Design the brace between a steel column and its foot plate. Four stand round the column, on the diagonals of the plate.

- Datum: the column's axis and the foot plate's upper face.
- Column: tube of 159 mm outside diameter, welded to the plate all round. That seam must stay within reach of a torch after the braces are tacked on.
- On each diagonal an M16 bolt stands 361 mm from the axis, with a 30 mm washer. It needs room for a socket.
- Overturning moment at the foot: 2.8 kN m, from any side. Assume that two opposite braces take all of it.
- The brace is welded to column and plate.
- Spray and grit; water must not collect.
- 80 a year.

A solid triangular gusset would cover the column's foot seam. So this brace is a slanting band: it stands on the plate from 180 to 264 mm out, and meets the column between 170 and 283 mm up. The open corner below it leaves room for the torch and lets water run off.

The toe ends 82 mm short of the bolt's washer, which is ample for a socket.

Two braces with their feet centred 222 mm out carry 2.8 kN m / 0.444 m = 6.3 kN each, or 7.3 kN along the slope. The band is at least 88 mm wide and 10 thick, so that is about 8 MPa. Stiffness and weld length matter more than strength here: the welds are 84 mm long at the foot and 113 at the column.

It is laser-cut from S235 plate in one profile, with rounded outer corners, and painted after welding.

The model, in OpenSCAD:

```openscad
// Strut.

$fn = 96;

STRUT_T = 10;
STRUT_H = 283;
STRUT_TOE = 264;
STRUT_HEEL = 180;
STRUT_KNEE = 170;
COLUMN_D = 159;

root = COLUMN_D / 2;

// The arc of radius r that rounds the corner p between a and b, counterclockwise.
function rounded(a, p, b, r) =
    let (
        start = atan2(p.y - a.y, p.x - a.x) - 90,
        end = atan2(b.y - p.y, b.x - p.x) - 90,
        mid = (start + end) / 2,
        centre = p - r / cos((end - start) / 2) * [cos(mid), sin(mid)],
        steps = $fn / 4
    )
    [for (i = [0 : steps])
        let (angle = start + (end - start) * i / steps)
        centre + r * [cos(angle), sin(angle)]];

module plate(points, thickness) {
    rotate([90, 0, 0])
        linear_extrude(thickness, center = true)
            polygon(points);
}

toe = [STRUT_TOE, 32];
top = [root + 42, STRUT_H];

plate(concat(
    [[STRUT_HEEL, 0], [STRUT_TOE, 0]],
    rounded([STRUT_TOE, 0], toe, top, 30),
    rounded(toe, top, [root, STRUT_H], 35),
    [[root, STRUT_H], [root, STRUT_KNEE]]
), STRUT_T);
```
